This hook locks the lid of a benchtop centrifuge. Neither a pull on the lid nor a jolt may open it.

Seen from the front, measured from the pivot:
- Pivot pin 8 mm, with 3.2 mm between its collar and its clip. A second 8 mm pin, 22 mm to the right, limits the swing to 11°.
- The lid's striker, 3 mm thick, comes down on the centre line with 0.6 mm side play. Its bar is 6 mm high, with its top edge at 35 mm when closed and an opening 12 mm high above it. It must push the hook aside to the right.
- A solenoid plunger, 50 g with its 4 mm link pin, moves 6.7 mm to the left, from 3.4 mm right to 3.4 mm left of the pivot and 35 mm below it. Its spring returns the hook with 2.6 N.
- A 1.5 mm release cord pulls down, 36 mm to the right.

Nothing may rise above 55 mm during the swing. A 100 N pull at the lid's edge puts 107 N on the hook. Spilled liquid may reach it. Make 3,000 a year.

The catching face lies straight above the pivot, 35.1 mm up, so the 107 N pull has next to no lever to turn the hook. The nose crosses the striker's full 3 mm. A 45° bevel on top lets the falling striker push it aside. At 11° the nose clears a centred striker by 1.3 mm.

The plunger hangs 35 mm below the pivot, so a sideways jolt would swing the hook. Two wings balance it. They bring the hook to about 100 g with its centre 17 mm above the pivot, which matches 50 g at 35 mm. One wing lies on each side of the striker's path, so an upward jolt doesn't turn the hook either.

The part is laser cut from 3 mm stainless 304, which needs no plating that would narrow the reamed pivot hole. The nose is 8 mm deep at its root: 107 × 4 / (3 × 8² / 6) = 13 MPa. Slots take the stop pin and the link pin, and a 3 mm hole takes the cord.

CAD program (build123d, mm):

```python
"""Hook. The catching face lies over the pivot, so a pull on the lid can't open it; two wings balance the plunger, so a jolt can't either."""

from math import cos, radians, sin, tan
from build123d import *

CUT = Mode.SUBTRACT
PLATE = 3
HOOK_ARM = 35
HOOK_OPEN = 11
STOP_R = 22
STROKE = 2 * HOOK_ARM * tan(radians(HOOK_OPEN / 2))
LOCK_PIN_D = 8
COUNTERWEIGHT = (-57, 43, 10, 44)  # outer edges of the left and the right wing, then the left wing's lower and upper edge
CORD_EYE = (36, 0)

catch, link, (left, right, low, high) = HOOK_ARM + 0.1, STROKE / 2, COUNTERWEIGHT
outline = [(-4, catch), (2.5, catch), (2.5, 20), (-14, 20), (-14, high), (left, high), (left, low), (-9, low), (-9, -6), (link - 4.1, -25),
           (link - 4.1, -HOOK_ARM - 5.5), (10, -HOOK_ARM - 5.5), (10, -9), (right, -9), (right, catch + 10), (4.5, catch + 10), (-4, catch + 1.5)]
with BuildPart() as hook:
    with BuildSketch() as flat:
        Polygon(*outline, align=None)
        fillet([v for v in flat.vertices() if v.Y < 30 or abs(v.X) > 10], 3.5)
        Circle(LOCK_PIN_D / 2, mode=CUT)
        with PolarLocations(STOP_R * cos(radians(HOOK_OPEN / 2)), 1, HOOK_OPEN / 2):  # the stop pin runs in it
            SlotOverall(2 * STOP_R * sin(radians(HOOK_OPEN / 2)) + LOCK_PIN_D, LOCK_PIN_D + 0.3, rotation=90, mode=CUT)
        with Locations((link, -HOOK_ARM)):
            SlotCenterToCenter(0.8, 4.2, rotation=90 + HOOK_OPEN / 2, mode=CUT)
        with Locations(CORD_EYE):
            Circle(1.5, mode=CUT)
    extrude(amount=PLATE)

result = hook.part
```
